Design the servo's output: last gear, shaft and arm mount. Origin on its axis, z 0 at the wheel's underside.

A glass-filled PBT pinion at y 6 drives it 3:1: 8 teeth, module 0.375, shift +0.1, 25° pressure angle, up to z 4.1. From below comes the potentiometer's 1.3 mm steel shaft, 1.0 mm across a flat on its last 2 mm, ending at z 3.2; it must follow the output without play. A free gear on that shaft ends at z 0 and needs 0.2 mm of float.

The cover has a 4.85 mm bore from z 5.05 to 5.9, and 5 mm radius inside. Its stops fill z 4.1 to 5.05 outside radius 2.85, at 20-45° and 135-160° from +x; travel is ±90° about -y. Arms have a 20-tooth, 4 mm spline socket, z 6.2 to 8.7, and a 1.7 mm screw reaching z 4.5. Stall 0.21 N m. Yearly: 200,000.

Wheel, journal and spline are one PA6-GF30 moulding, so the torque passes no joint between teeth and spline. The 24-tooth wheel is 3.85 mm wide because its mesh carries 0.21 N m / 4.5 mm = 47 N. It is cored from below to a 1.2 mm web and a rim of about 1 mm, which avoids a thick lump that would sink and distort the teeth.

The steel shaft presses into a four-sided socket, 0.04 mm under size, with a step for the flat. It bottoms on the shaft's end, and the hub stops 0.2 mm short of the rim, which gives the free gear its float.

Above the wheel, a 4.75 mm journal runs in the cover and a 5.3 mm shoulder takes upward thrust. The 40 degree lug beside it meets the stops at ±90 degrees. A 1.4 mm pilot, 4.75 mm deep, takes the arm's screw.

CAD program (build123d, mm):

```python
"""Output gear."""

import math
from build123d import *

BOTTOM_H, MIDDLE_H, TOP_H, BOSS_H = 4.4, 10.2, 5.9, 4
ROOF = 0.85
INNER_R = 0.25
DECK_DROP = 0.2  # the deck lies below the upper seam
CHAMFER, SMALL_CHAMFER = 0.15, 0.08  # lead-ins
STAGE_1, STAGE_2, STAGE_3, STAGE_4 = (0.2, 9, 48), (0.25, 9, 39), (0.3, 10, 30), (0.375, 8, 24)
PRESSURE_ANGLE = 25  # for strong roots on few teeth
WHEEL_FORMS = {STAGE_1: (-0.7, 1.3, 0.5), STAGE_2: (-0.85, 1.3, 0.35), STAGE_3: (-0.35, 1, 0.65), STAGE_4: (-0.1, 0.9, 0.75)}
BACKLASH = 0.1  # in modules
FACE_1, FACE_2, FACE_3, FACE_4 = 0.8, 0.95, 1.55, 3.85  # wheel widths
END_FLOAT = 0.2
WHEEL_GAP = 0.25
PAD_H = 0.15
CRUSH = 0.04
DIMPLE_H = 0.35
SPLINE_RECESS_D = 2.7  # the scar of the gate lies sunk in the spline's end
SOCKET_R = 0.3  # corners of the output gear's four-sided socket
WEB_T, HUB_D, CORED_D = 1.2, 3, 6.1  # the output wheel is cored from below
JOURNAL_D, SHOULDER_D = 4.75, 5.3
LUG_R = 4.75
LUG_ANGLE = 40
SPLINE_D, SPLINE_ROOT_D, SPLINE_TEETH, SPLINE_L = 4, 3.55, 20, 2.5  # 20-tooth micro servo spline
HORN_PILOT_D, HORN_PILOT_L = 1.4, 4.75
HORN_GAP = 0.3  # above the boss
POT_SHAFT_D, POT_FLAT, POT_FLAT_L, POT_ROUND_L = 1.3, 1, 2, 1.2  # the shaft's end inside the output gear
POT_STEP_GAP = 0.2
CASE_SCREW = (1, 18, 2.2, 0.9)
CASE_Z = CASE_SCREW[3]  # the servo stands on its screw heads
LOWER_SEAM_Z = CASE_Z + BOTTOM_H
UPPER_SEAM_Z = LOWER_SEAM_Z + MIDDLE_H
DECK_Z = UPPER_SEAM_Z - DECK_DROP
BOSS_Z = UPPER_SEAM_Z + TOP_H + BOSS_H
GEAR_1_Z = DECK_Z + PAD_H
GEAR_2_Z = GEAR_1_Z + FACE_1 + WHEEL_GAP
GEAR_3_Z = GEAR_2_Z + FACE_2 + WHEEL_GAP
OUTPUT_Z = GEAR_3_Z + FACE_3 + WHEEL_GAP
LUG_H = BOSS_Z - ROOF - END_FLOAT - OUTPUT_Z - FACE_4
HORN_Z = BOSS_Z + HORN_GAP
OUTPUT_H = HORN_Z + SPLINE_L - OUTPUT_Z
MIN = (Align.CENTER, Align.CENTER, Align.MIN)


def polar(radius, degrees):
    return radius * math.cos(math.radians(degrees)), radius * math.sin(math.radians(degrees))


def level(z):
    return Plane.XY.offset(z)


def rims(part, z, radius):
    """The round edges of that radius at height z."""
    return [e for e in part.edges().filter_by(GeomType.CIRCLE) if abs(e.arc_center.Z - z) < 1e-4 and abs(e.radius - radius) < 0.02]


def sector(z, inner, outer, start, end, y=0):
    """A piece of a ring about (0, y), between two angles."""
    middle = (start + end) / 2
    with BuildSketch(Plane((0, y, z))) as piece:
        with BuildLine():
            ThreePointArc(polar(outer, start), polar(outer, middle), polar(outer, end))
            Line(polar(outer, end), polar(inner, end))
            ThreePointArc(polar(inner, end), polar(inner, middle), polar(inner, start))
            Line(polar(inner, start), polar(outer, start))
        make_face()
    return piece.sketch


def involute_teeth(module, teeth, form, first):
    """Spur teeth whose flanks run into one full round at the root; one tooth points to the angle first."""
    shift, addendum, depth = form
    pressure = math.radians(PRESSURE_ANGLE)
    base = module * teeth / 2 * math.cos(pressure)
    tip, foot = module * (teeth / 2 + shift + addendum), module * (teeth / 2 + shift - depth)
    thickness = math.pi / 2 + 2 * shift * math.tan(pressure) - BACKLASH / 2

    def roll(radius):
        return math.acos(min(base / radius, 1))

    def half_angle(radius):
        return math.degrees(thickness / teeth + math.tan(pressure) - pressure - math.tan(roll(radius)) + roll(radius))

    start, pitch = max(base, foot), 360 / teeth
    half_gap = math.radians(pitch / 2 - half_angle(foot))
    root = foot * (math.cos(roll(foot)) - math.sin(half_gap)) / math.cos(roll(foot) + half_gap)
    flank = [start + (tip - start) * (k / 5) ** 2 for k in range(6)]
    with BuildSketch() as gear:
        with BuildLine():
            for at in (first + k * pitch for k in range(teeth)):
                for side in (-1, 1):
                    Spline([polar(r, at + side * half_angle(r)) for r in flank])
                    if foot < start:
                        Line(polar(foot, at + side * half_angle(foot)), polar(start, at + side * half_angle(start)))
                ThreePointArc(polar(tip, at - half_angle(tip)), polar(tip, at), polar(tip, at + half_angle(tip)))
                ThreePointArc(polar(foot, at + half_angle(foot)), polar(root, at + pitch / 2), polar(foot, at + pitch - half_angle(foot)))
        make_face()
    return gear.sketch


def wheel_teeth(stage, toward=90):
    """A gap points toward the pinion that drives it."""
    return involute_teeth(stage[0], stage[2], WHEEL_FORMS[stage], toward + 180 / stage[2])


def spline_plan(z, grip=0):
    pitch = 360 / SPLINE_TEETH
    corners = ((SPLINE_ROOT_D, -0.4), (SPLINE_D, -0.1), (SPLINE_D, 0.1), (SPLINE_ROOT_D, 0.4))
    with BuildSketch(level(z)) as plan:
        Polygon(*[polar((d - grip) / 2, (k + share) * pitch) for k in range(SPLINE_TEETH) for d, share in corners], align=None)
    return plan.sketch


def socket_plan(z, flat=False):
    """Four sides that the potentiometer's shaft crushes along lines; further in, one of them steps up to its flat."""
    with BuildSketch(level(z)) as plan:
        RectangleRounded(POT_SHAFT_D - CRUSH, POT_SHAFT_D - CRUSH, SOCKET_R)
        if flat:
            with Locations((0, POT_FLAT - CRUSH / 2)):
                Rectangle(POT_SHAFT_D, POT_SHAFT_D, mode=Mode.SUBTRACT)
    return plan.sketch


spline_z = OUTPUT_H - SPLINE_L - HORN_GAP / 2
with BuildPart() as gear:
    extrude(wheel_teeth(STAGE_4), FACE_4)
    with BuildSketch():
        Circle(CORED_D / 2)
        Circle(HUB_D / 2, mode=Mode.SUBTRACT)
    extrude(amount=FACE_4 - WEB_T, mode=Mode.SUBTRACT)
    fillet(gear.faces().filter_by(Plane.XY).group_by(Axis.Z)[1].edges(), INNER_R)
    # the hub ends short of the rim by the second gear's float
    Cylinder(HUB_D / 2, END_FLOAT, align=MIN, mode=Mode.SUBTRACT)
    # thrust shoulder, stop lug, journal and spline
    with Locations((0, 0, FACE_4)):
        Cylinder(SHOULDER_D / 2, LUG_H, align=MIN)
        Cylinder(JOURNAL_D / 2, spline_z - FACE_4, align=MIN)
    chamfer(rims(gear, spline_z, JOURNAL_D / 2), CHAMFER)
    extrude(sector(FACE_4, JOURNAL_D / 2, LUG_R, -90 - LUG_ANGLE / 2, -90 + LUG_ANGLE / 2), LUG_H)
    extrude(spline_plan(spline_z), OUTPUT_H - spline_z)
    with BuildSketch(Plane.XZ):
        with Locations((SPLINE_D / 2, OUTPUT_H)):
            RegularPolygon(CHAMFER, 4)
    revolve(axis=Axis.Z, mode=Mode.SUBTRACT)
    with Locations((0, 0, OUTPUT_H)):
        CounterBoreHole(HORN_PILOT_D / 2, SPLINE_RECESS_D / 2, DIMPLE_H, HORN_PILOT_L)
    chamfer(rims(gear, OUTPUT_H - DIMPLE_H, HORN_PILOT_D / 2), SMALL_CHAMFER)
    # socket for the potentiometer's flatted shaft, whose end stops the press and so sets the second gear's float
    extrude(socket_plan(0), POT_ROUND_L + POT_STEP_GAP, mode=Mode.SUBTRACT)
    extrude(socket_plan(0, flat=True), POT_ROUND_L + POT_FLAT_L, mode=Mode.SUBTRACT)
    chamfer(gear.faces().filter_by(Plane.XY).group_by(Axis.Z)[1][0].inner_wires()[0].edges(), CHAMFER)

result = gear.part
```
